- Sets the end position of a slide on a pneumatic drive, and carries the buffer that the slide meets.
- Datum: the outer face of the end cap, 30.5 mm thick, with an M14 × 1 thread right through.
- At full stroke the slide's steel stop plate stands 59.5 mm from the datum. The user can move this position inward by 4 mm, with a key from the outer end.
- A lock nut, 7 mm thick, is tightened against the cap's inner face.
- The buffer is a polyurethane plug, 15.2 mm across and 8 mm long. The end that sits in the screw has a 15.8 mm bead, and a hollow 6 mm wide and 4 deep. 2 mm of it must stand proud.
- A part of the moving slide passes 12 mm from the thread's axis.
- It holds 643 N, and takes what is left of the impact when the buffer is squeezed flat.
- Nothing stands out of the cap's face.

From the datum, 59.5 less 2 for the buffer and 0.5 to lie below the face gives a screw 57 mm long. It is turned from stainless 303, which needs no plating that would thicken the fine thread.

The thread takes the first 36 mm, with a relief of 12.6 × 1.5 behind it. That leaves room for the 7 mm nut between cap and head, and the nut holds on 6 mm of thread, or on all 7 when the screw is 4 mm further in.

The head is 20 mm across, which clears the passing slide by 2 mm. It is bored 15 mm wide and 6 deep for the buffer, with a 16 mm groove at the floor that holds the bead; 2 mm of steel remains around the groove. A hard blow can't press the buffer quite flush: polyurethane hardly loses volume, the 2 mm that stands proud is about 360 mm³, and the hollow takes only about 110. The rest spreads over the rim and is pinched there, so the screw takes the blow through the polyurethane, and a buffer that is cut must be replaced.

The outer end has a broached socket, 8 mm across flats and 8 deep.

CAD program (CadQuery, mm):

```python
"""Stop screw. Z = 0 is its outer end, 0.5 mm below the cap's outer face at full stroke; +Z points out of the cap, and the head is at -Z."""

from math import cos, radians, tan
import cadquery as cq

M14_FINE_D = 14
DRILL_POINT = 140
STROKE = 550
LENGTH = 800
END_Y = (LENGTH - STROKE) / 2
SLIDE_L = 131
STOP_REACH = END_Y - SLIDE_L / 2
BUFFER_D, BUFFER_L, BUFFER_PROUD = 15, 8, 2
BUFFER_LEAD = 0.5
BEAD_GROOVE = 16
BEAD_W = 1.5
STOP_SUNK = 0.5
STOP_KEY = 8
STOP_SOCKET = 8
STOP_HEAD = 20
STOP_HEAD_L = 19.5
STOP_EDGE, STOP_HEAD_EDGE = 0.7, 0.6
STOP_RELIEF_D, STOP_RELIEF_W = 12.6, 1.5
STOP_L = STOP_REACH - BUFFER_PROUD - STOP_SUNK
STOP_SHANK = STOP_L - STOP_HEAD_L


def turned(profile):
    """A body of revolution about Z from corners (radius, z)."""
    return cq.Workplane("XZ").polyline(profile).close().revolve(360, (0, 0), (0, 1))


r, neck, head, edge, floor = M14_FINE_D / 2, STOP_RELIEF_D / 2, STOP_HEAD / 2, STOP_HEAD_EDGE, BUFFER_L - BUFFER_PROUD - STOP_L

# Shank and head, with the buffer's recess and bead groove in the head
screw = turned([
    (0, 0), (r - STOP_EDGE, 0), (r, -STOP_EDGE),
    (r, STOP_RELIEF_W - STOP_SHANK), (neck, STOP_RELIEF_W - STOP_SHANK), (neck, -STOP_SHANK),
    (head - edge, -STOP_SHANK), (head, -STOP_SHANK - edge), (head, edge - STOP_L), (head - edge, -STOP_L),
    (BUFFER_D / 2 + BUFFER_LEAD, -STOP_L), (BUFFER_D / 2, BUFFER_LEAD - STOP_L),
    (BUFFER_D / 2, floor - BEAD_W), (BEAD_GROOVE / 2, floor - BEAD_W), (BEAD_GROOVE / 2, floor), (0, floor),
])

# Hexagon socket and its pilot hole
socket = cq.Workplane("XY").polygon(6, STOP_KEY / cos(radians(30))).extrude(-STOP_SOCKET)
pilot_l = STOP_SOCKET + 2
pilot = turned([
    (0, 0.5), (STOP_KEY / 2, 0.5), (STOP_KEY / 2, -pilot_l),
    (0, -pilot_l - STOP_KEY / 2 / tan(radians(DRILL_POINT / 2))),
])

result = screw.cut(socket).cut(pilot)
```
